The white front shell of a robot is a formed ABS sheet, 3 mm thick, with no fixing points of its own. Near its top it must be screwed to a deck inside, at two places.

Datum: the robot's upright axis, and the deck's top face.
- Shell's inner face: radius about 207 mm at deck height, leaning in slightly with height
- The deck ends at radius 186 mm; it has an M4 thread at radius 177 mm
- The screw is driven from above, through a notch of 12 mm radius in the edge of a plate 46 mm higher
- No screw or mark may show outside
- Formed shells vary by about a millimetre
- Load: 100 N in any direction, from someone pulling at the shell
- Two per robot, 2,000 a year; indoors

Nothing may show outside, so the fixing is bonded on: a moulded ABS piece, the same plastic as the shell, with a pad shaped to the shell's inner face and a ledge that lies on the deck.

The pad is 40 mm wide and 22 mm high. Lifting at the shell with 100 N, 30 mm from the screw, puts 3 N m on the bond, or about 1 MPa at its edge. A lower pad would suffer quickly, since halving the height makes that stress four times as high.

The ledge is 4 mm thick and 26 mm wide. Two gussets, 18 mm apart, brace it to the pad. They end 13.4 mm short of the screw, well clear of its head and the driver, and from there the ledge bends alone: lifting with 100 N puts 1.34 N m on its section of 26 x 4 mm, or 19 MPa. ABS yields at about 40 MPa and should see no more than half of that; a ledge of 3 mm, like the shell, would see 34 MPa. The screw is an M4 x 10, to suit the thicker ledge. The screw hole is a radial slot of 7 x 5 mm, which takes up the shell's variation.

Pad, gussets and back taper upward, so the piece leaves a simple two-part mould without slides.

The model, in build123d:

```python
"""Upper boss."""

import functools
import math
from build123d import *

WALL = 3
BOND = 0.15  # glue line
BODY = [(242, 238), (229, 317), (219, 397), (212, 490), (209, 600), (209.5, 735), (211, 870)]
BODY_Z0 = BODY[0][1]
BAND_Z1 = BODY_Z0 - 0.5
BOSS_W = 40
BOSS_PAD = 4.2
UPPER_BOSS_R = 177
BOSS_LEDGE = 4  # it bends alone between the gussets and the screw
DECK_T = 3
LOWER_DECK_Z = BAND_Z1 - WALL - DECK_T
DOOR_DECK_Z = 535
BIN_DECK_Z = 584
LOWER_DECK_TOP, DOOR_DECK_TOP, BIN_DECK_TOP = (z + DECK_T for z in (LOWER_DECK_Z, DOOR_DECK_Z, BIN_DECK_Z))
UP = (Align.CENTER, Align.CENTER, Align.MIN)
FAR = 300  # beyond the skin


def tan(degrees):
    return math.tan(math.radians(degrees))


def inset(outline, depth):
    """A (radius, height) outline moved inward by depth, measured square to it."""
    near = [(outline[max(k - 1, 0)], outline[min(k + 1, len(outline) - 1)]) for k in range(len(outline))]
    return [(r - depth * round(math.hypot(1, (b[0] - a[0]) / (b[1] - a[1])), 2), z) for (r, z), (a, b) in zip(outline, near)]


def curve_through(outline):
    run = [sum(math.dist(a, b) for a, b in zip(outline, outline[1:k + 1])) / FAR for k in range(len(outline))]
    return Edge.make_spline([Vector(point) for point in outline], parameters=run)


def round_body(outlines, depth, past):
    """The solid inside these outlines, less depth, run on by past at both ends."""
    with BuildPart() as body:
        with BuildSketch(Plane.YZ):
            with BuildLine():
                curves = [curve_through(inset(outline, depth)) for outline in outlines]
                add(curves)
                low, high = curves[0] @ 0 - (curves[0] % 0) * past, curves[-1] @ 1 + (curves[-1] % 1) * past
                Polyline(curves[-1] @ 1, high, (0, high.Y), (0, low.Y), low, curves[0] @ 0)
            make_face()
        revolve(axis=Axis.Z)
    return body.part.rotate(Axis.Z, 90)


@functools.cache
def plain_body(depth):
    return round_body([BODY], depth, 8 + depth)


def body_at(z):
    """The body's radius at a height, and the angle by which it leans in there."""
    outline = curve_through(BODY)
    point = outline.find_intersection_points(Axis((0, z, 0), (1, 0, 0)))[0]
    return point.X, math.degrees(math.asin(-outline.tangent_at(point).X))


UPPER_BOSS_SEAT = Pos(0, 0, DOOR_DECK_TOP)
body = plain_body
place = UPPER_BOSS_SEAT
skin_r = body_at(DOOR_DECK_TOP)[0] - WALL + 0.5
screw_r = UPPER_BOSS_R
height = 22

back = skin_r - BOSS_PAD
with BuildPart() as boss:
    with BuildSketch(Plane.YZ):  # pad
        Trapezoid(BOSS_W, height, 87, align=(Align.CENTER, Align.MIN))
    extrude(amount=FAR)
    Cone(back, back + height * tan(1), height, rotation=(0, 0, 180), align=UP, mode=Mode.SUBTRACT)
    with BuildSketch():  # ledge
        with Locations((screw_r - 8, 0)):
            RectangleRounded(80, 26, 6, align=(Align.MIN, Align.CENTER))
        with Locations((screw_r, 0)):
            SlotCenterToCenter(2, 5, mode=Mode.SUBTRACT)
    extrude(amount=BOSS_LEDGE)
    for y in (-9, 9):  # gussets
        for z, reach, thick in ((BOSS_LEDGE, 13, 2.2), (height - 1, 1, 1.7)):
            with BuildSketch(Plane.XY.offset(z)):
                with Locations((back + 0.6, y)):
                    Rectangle(reach + 0.6, thick, align=(Align.MAX, Align.CENTER))
        loft(ruled=True)
    add(place.inverse() * body(WALL + BOND), mode=Mode.INTERSECT)

result = boss.part
```
